This bridge closes a pool cleaner's top between two lids, ducts its pump and carries its handle. Datum: pump axis at floor level; x travel, y across, z up.

- Stands on shell bosses at (±40, ±167), z 134; 85 N lift each.
- Lids close at x ±51 and need support against suction.
- Propeller, 74 across, at z 216 to 228. A 12 mm finger must not reach it from below.
- Pump tower, 67.6 across at z 185; four ribs at 45°, tops at z 183.7, radius 34 to 40, may carry load.
- Handle sliders, 24 × 19.7, travel 56 at z 221.5, y ±155.
- Slider guides: screws (x ±41, z 184), pegs (±41, 192).
- Side covers: hooks (±22, 172), key (0, 170).
- Grille screws (0, ±50).
- Cable boot, 22.6 across, leaning 40°, at (2, 90); clamp screws 20 either side.
- Suction 0.1 bar; sun; 20,000 a year.

Suction on the roof comes to about 270 N: 102 × 310 mm, less the duct, at 0.1 bar. The lids lean on its edges as well. A 2.5 mm skin cannot span that. The duct therefore runs down into a cage of 20 bars, whose ring stops 0.3 mm above the tower's ribs and settles on them under load. The gaps between bars are about 9.4 mm, so the cage also stops the finger. Its ring fits round the tower and centres it in the duct.

ASA is chosen for the sun, and moulding for the many openings; a slide forms each cheek with its 80 × 20 mm slot.

Each foot's screw stands 12 mm outside the cheek, so 85 N bends the foot with 1 N m. A gusset on each side of every screw leads this into the cheek.

Ledges along both edges carry the lids. A flat pad on the crown seats the grille and the boot, and four 3 mm holes let out air from under the roof.

The model, in build123d:

```python
"""Top bridge."""

import math
from build123d import *

WALL = 2.5
BIG_WALL = 3.0  # chassis, shell and lids
DRAFT = 1.0
CORE_DRAFT = 0.6  # bores, stubs and ribs
SHUT_OFF = 4  # lean of the faces on which a mould's halves shut
CORNER_R, BIG_CORNER_R, ROOT_R = 1.2, 1.5, 0.8  # inside corners: half the wall between walls, less at the roots of ribs
SEAT_R = 0.5  # inside corners in which another piece sits
CLEAR = 4.3
SMALL_PILOT, SMALL_CLEAR, SMALL_BOSS = 2.3, 3.2, 6.4  # for 2.9 mm thread-forming screws
LEAD_IN = 0.6
DOME_CENTRE, DOME_R, CROWN = (-209.5, -272.5), 573, 3
ROOF_H, ROOF_R, ROOF_X, ROOF_Y = 113, 135, 51, 141  # the roof is an arc about this height
CHEEK_OUT, CHEEK_R = 155, 130
FOOT_H, FOOT_T, FOOT_OUT, FOOT_SCREW, FOOT_RIB = 134, 3.5, 174, (40, 167), 6.5
GUIDE_SCREW = (41, 184)
GUIDE_PEG = (41, 192)
COVER_HOOK = (22, 170)
COVER_HOOK_W = 8
COVER_KEY = 10
VENTS, VENT_D = [(-12, 64), (16, 64), (-12, -70), (16, -70)], 3
DUCT_D = 76
DUCT_H = 213
PAD_H = 251.5
GRILLE_SCREW = 50
PAD = [(45, -60, 44), (45, 40, 44), (31, 72, 30), (31, 119, 16), (-20, 119, 16), (-20, 80, 30), (-45, 40, 44), (-45, -60, 44)]
BOOT_AT = (2, 90)
BOOT_LEAN = 40
BOOT_D = 22.6
CLAMP_SCREW = 20
LEDGE_X, LEDGE_Y, LEDGE_L, REST_X = 55.5, 76, 115, 62
CAGE_H, CAGE_RING, CAGE_BARS, CAGE_TURN = 184, 4, 20, 45
PIVOT_X, PIVOT_H, SLOT_H, SHOE_L = -28, 221.5, 20, 24
SHIFT = -2 * PIVOT_X
SCALLOP_D, SCALLOP_H = 16, PIVOT_H + 3.5
HINGE_X = 169
HINGE_H = 133
LID_SLOPE = 20
TOWER_R = 34.5
NEAR = Location(Plane.XZ)
HALF_TURN = Rot(0, 0, 180)
FAR = HALF_TURN * NEAR
SIDES = (NEAR, FAR)
ENDS = (Location(), HALF_TURN)
LID = Pos(HINGE_X, 0, HINGE_H) * Rot(0, LID_SLOPE, 0)
CUT = Mode.SUBTRACT


def tan(degrees):
    return math.tan(math.radians(degrees))


def flip(point):
    return (-point[0], *point[1:])


def outline(corners, inset=0.0, z=0.0):
    """A closed line through corners (x, y, radius), moved inward by inset."""
    points = [Vector(c[0], c[1], z) for c in corners]
    way = math.copysign(1, sum(a.cross(b).Z for a, b in zip(points, points[1:] + points[:1])))
    bends = []
    for k, p in enumerate(points):
        a, b = (p - points[k - 1]).normalized(), (points[(k + 1) % len(points)] - p).normalized()
        turn = math.atan2(a.cross(b).Z, a.dot(b))
        p += Vector(0, 0, way).cross(a + b) * (inset / (1 + a.dot(b)))
        r = max(corners[k][2] - inset * math.copysign(1, turn * way), 0.3) if len(corners[k]) > 2 and corners[k][2] else 0
        leg = r * math.tan(abs(turn) / 2)
        bends.append((p - a * leg, p + (b - a).normalized() * (r / math.cos(turn / 2) - r), p + b * leg) if r else (p,))
    edges = []
    for bend, following in zip(bends, bends[1:] + bends[:1]):
        edges += [Edge.make_three_point_arc(*bend)] if len(bend) > 1 else []
        edges.append(Edge.make_line(bend[-1], following[0]))
    return Wire(edges)


def symmetric(half):
    return [*half, *(flip(c) for c in half[::-1] if c[0])]


def oblong(w, h, r=0, x=0, y=0):
    return [(x + sx * w / 2, y + sy * h / 2, r) for sx, sy in ((1, -1), (1, 1), (-1, 1), (-1, -1))]


def blend(*wires):
    return Solid.make_loft(list(wires), ruled=True)


def prism(corners, z0, z1, draft=0.0, inset=0.0):
    """The outline at z0, drawn to z1 and narrowing by the draft."""
    if not draft:
        return Solid.extrude(Face(outline(corners, inset, z0)), (0, 0, z1 - z0))
    return blend(outline(corners, inset, z0), outline(corners, inset + abs(z1 - z0) * tan(draft), z1))


def across(corners, y0, y1, inset=0.0):
    """An outline in x and z, drawn along y."""
    return NEAR * prism(corners, -y1, -y0, 0, inset)


def along(corners, x0, x1, draft=0.0):
    """An outline in y and z, drawn along x."""
    return Location(Plane.YZ) * prism(corners, x0, x1, draft)


def block(x0, x1, y0, y1, z0, z1):
    return Solid.make_box(x1 - x0, y1 - y0, z1 - z0, Plane((x0, y0, z0)))


def turned(*profile):
    """A profile (radius, z, corner radius) turned about z."""
    return Solid.revolve(NEAR * Face(outline(profile)), 360, Axis.Z)


def peg(d, z0, z1, draft=CORE_DRAFT):
    """A round boss or bore, d across at z0 and narrowing toward z1."""
    return turned((0, z0), (d / 2, z0), (d / 2 - abs(z1 - z0) * tan(draft), z1), (0, z1))


def lead_in(d, z, way, size=LEAD_IN):
    """The chamfer at the mouth z of a bore that runs up (1) or down (-1) from there."""
    return turned((0, z), (d / 2 + size, z), (d / 2 - size, z + 2 * way * size), (0, z + 2 * way * size))


def drum(centre, *profile):
    """A profile (radius, -y) turned about an axis along y through centre (x, z)."""
    return NEAR * Pos(*centre) * Rot(0, 0, -90) * turned(*profile)


def rib(corners, thick, root, tip, draft=CORE_DRAFT):
    """A rib with its outline in x and z, thick at the height root and thinner at the height tip."""
    thin = thick - 2 * abs(tip - root) * tan(draft)
    return across(corners, -thick, thick) & along([(thick / 2, root), (thin / 2, tip), (-thin / 2, tip), (-thick / 2, root)], -400, 400)


def cross_rib(corners, thick, root, tip, draft=CORE_DRAFT):
    """The same with its outline in y and z."""
    return Rot(0, 0, 90) * rib(corners, thick, root, tip, draft)


def rounded(room, radius, where):
    """A room with those of its edges rounded whose middles lie where asked."""
    return room.solid().fillet(radius, [edge for edge in room.edges() if where(edge.position_at(0.5))])


def in_lid(shape):
    return LID.inverse() * shape


def roof(inset=0.0):
    top = ROOF_R - inset
    return drum((0, ROOF_H), (0, -160), (CHEEK_R - 1.8 - inset, -160), (top, -ROOF_Y, 20), (top + CROWN + 0.8, 0, 1100), (top, ROOF_Y, 20), (CHEEK_R - 1.8 - inset, 160), (0, 160))


def dome(inset=0.0):
    """A lid's crown, in the lid's own frame."""
    top = DOME_R - inset
    return in_lid(drum(DOME_CENTRE, (400, -160), (top - 0.5, -160), (top + CROWN + 0.8, 0, 1100), (top - 0.5, 160), (400, 160)))


def shelf(inset=0.0):
    """All that lies under a side cover's shelf, which is scooped for the handle."""
    outer = [(110, 120), (110, 187.5), (59.5, 204.3, 20), (46, 202.4, 20), (36, 199.3, 20), (0, 198, 300)]
    inner = [(110, 120), (110, 191.5), (66, 209.5, 20), (52, 206.5, 20), (40, 203.8, 20), (0, 203.2, 300)]
    return blend(outline(symmetric(inner), inset, CHEEK_OUT - 1), outline(symmetric(outer), inset, 184))


def cheek_room():
    """The room between the bridge's two cheeks."""
    return prism(oblong(300, 2 * CHEEK_OUT - 6.2), 256, 125, -0.5)


DUCT_R = (DUCT_D + 0.9) / 2
DUCT_FOOT_R = DUCT_R - (PAD_H + 1 - DUCT_H) * tan(CORE_DRAFT)
CAGE_R = DUCT_FOOT_R - (DUCT_H - CAGE_H - CAGE_RING) * tan(SHUT_OFF)


def duct_bore():
    """Under the duct it narrows along the cage's bars to their ring."""
    return turned((0, PAD_H + 1), (DUCT_R, PAD_H + 1), (DUCT_FOOT_R, DUCT_H), (CAGE_R, CAGE_H + CAGE_RING), (0, CAGE_H + CAGE_RING))


def duct_and_cage():
    """The pump's duct."""
    bar = [(TOWER_R + 1.5, PAD_H - 1), (TOWER_R + 1.5, CAGE_H), (41, CAGE_H), (43.5, PAD_H - 1)]
    r, under = DUCT_D / 2 + WALL, PAD_H - WALL
    with BuildPart() as duct:
        add(peg(2 * r, PAD_H - 1, DUCT_H))
        with PolarLocations(0, CAGE_BARS, CAGE_TURN):
            add(rib(bar, 3.2, PAD_H, CAGE_H, 0.5))
        fillet(duct.edges(Select.NEW).filter_by(lambda e: e.bounding_box().size.Z > 20), ROOT_R)
        add(turned((0, PAD_H - 1.5), (r + 2, PAD_H - 1.5), (r + 2, under + 0.05), (r - 0.1, under + 0.05, BIG_CORNER_R), (r - 0.1, under - 2), (0, under - 2)))  # the radius at its root
    return duct.part


cheek = symmetric([(52, FOOT_H), (52, 170), (90, 188), (94, 197.4), (71, 208.5, 6), (ROOF_X, 229), (ROOF_X, 260)])
gusset = [(FOOT_H + 1, CHEEK_OUT - 1), (FOOT_H + 38, CHEEK_OUT - 1), (FOOT_H + 38, CHEEK_OUT + 1), (FOOT_H + FOOT_T + 1, FOOT_OUT), (FOOT_H + 1, FOOT_OUT)]
foot = [(FOOT_H, CHEEK_OUT - 1), (FOOT_H, FOOT_OUT), (FOOT_H + FOOT_T, FOOT_OUT), (FOOT_H + FOOT_T, CHEEK_OUT, BIG_CORNER_R), (FOOT_H + FOOT_T + 2, CHEEK_OUT), (FOOT_H + FOOT_T + 2, CHEEK_OUT - 1)]
with BuildPart() as bridge:
    add(roof() & block(-ROOF_X, ROOF_X, -CHEEK_OUT, CHEEK_OUT, 200, 270))
    add(prism(PAD, 238, PAD_H, 3))  # flat seat of the grille and the cable boot
    add([roof(WALL), rounded(prism(PAD, 238, PAD_H - WALL, 3, WALL), CORNER_R, lambda p: p.Z > PAD_H - WALL - 1)], mode=CUT)
    add(roof() & (across(cheek, -CHEEK_OUT, CHEEK_OUT) - cheek_room()))
    add([side * along(foot, -52, 52) for side in SIDES])  # feet, with a gusset each side of each screw
    add([side * Pos(sx * FOOT_SCREW[0] + s * FOOT_RIB, 0) * cross_rib(gusset, 2.4, CHEEK_OUT - 2, FOOT_OUT + 1) for side in SIDES for sx in (1, -1) for s in (1, -1)])
    fillet(bridge.edges(Select.NEW).filter_by(lambda e: e.length > 5), ROOT_R)
    for sy in (1, -1):  # ledges carry the lids against the suction and close the gap
        strip = (Pos(0, sy * LEDGE_Y) * prism(oblong(LEDGE_X - 48, LEDGE_L, x=(LEDGE_X + 48) / 2), 225, 245)) - LID * dome(BIG_WALL + 2.3)
        ledge = (strip & LID * dome(BIG_WALL + 0.1)) + (strip & block(0, ROOF_X, -150, 150, 200, 270) & roof(1))
        add([end * ledge for end in ENDS])
    for side in SIDES:
        add([side * (prism(oblong(3, 24, x=x, y=204), CHEEK_OUT - 1, CHEEK_OUT + 8, DRAFT) & shelf(WALL + 0.15)) for x in (REST_X, -REST_X)])  # under the folded handle
        add(side * prism(oblong(SHIFT + SHOE_L, SLOT_H, 9.8, y=PIVOT_H), 150, 156), mode=CUT)
        add([side * Pos(x, SCALLOP_H) * peg(SCALLOP_D, 150, 156, 0) for x in (PIVOT_X, 0, -PIVOT_X)], mode=CUT)  # mark the three settings
        add([side * Pos(*at) * peg(d, 150, 156, 0) for one, d in ((GUIDE_SCREW, CLEAR), (GUIDE_PEG, SMALL_CLEAR)) for at in (one, flip(one))], mode=CUT)
        add([side * prism(oblong(COVER_HOOK_W + 1, 4, 0.5, x, h + 2.2), 150, 156) for x, h in (COVER_HOOK, flip(COVER_HOOK))], mode=CUT)  # for the side cover's hooks and key
        add(side * prism(oblong(2, COVER_KEY + 0.25, y=COVER_HOOK[1]), 150, 156), mode=CUT)
    with GridLocations(2 * FOOT_SCREW[0], 2 * FOOT_SCREW[1], 2, 2):
        add(peg(CLEAR, 130, 140, 0), mode=CUT)
    add([Pos(sx * (ROOF_X - 1.25), sy * 144.5) * prism(oblong(2.4, 17), 240, 205, CORE_DRAFT) & roof(1) for sx in (1, -1) for sy in (1, -1)])  # webs close the corners beside the lids
    fillet(bridge.edges(Select.NEW).filter_by(lambda e: e.bounding_box().size.Z > 20), SEAT_R)
    add(duct_and_cage())
    add([duct_bore(), lead_in(2 * DUCT_R, PAD_H, -1)], mode=CUT)
    add(turned((TOWER_R - 0.4, CAGE_H + CAGE_RING), (CAGE_R, CAGE_H + CAGE_RING), (CAGE_R - 0.1, CAGE_H), (TOWER_R + 0.6, CAGE_H), (TOWER_R - 0.35, CAGE_H + 1.5)))  # its ring centres the pump tower
    with Locations(*VENTS):  # the air under the roof leaves here
        add(peg(VENT_D, 240, 255, 0), mode=CUT)
    with Locations((0, GRILLE_SCREW), (0, -GRILLE_SCREW)):
        add(peg(SMALL_BOSS, PAD_H - 1, PAD_H - 10))
        add(peg(SMALL_PILOT, PAD_H, PAD_H - 8.5, 0), mode=CUT)
    with BuildSketch(Plane.XY.offset(PAD_H)), Locations(BOOT_AT):  # grips the slanted boot
        Ellipse((BOOT_D / 2 - 0.2) / math.cos(math.radians(BOOT_LEAN)), BOOT_D / 2 - 0.2)
    extrude(amount=-WALL, mode=CUT)
    with Locations(BOOT_AT), Locations((0, CLAMP_SCREW), (0, -CLAMP_SCREW)):
        add(peg(SMALL_CLEAR, PAD_H - WALL, PAD_H, 0), mode=CUT)

result = bridge.part
```
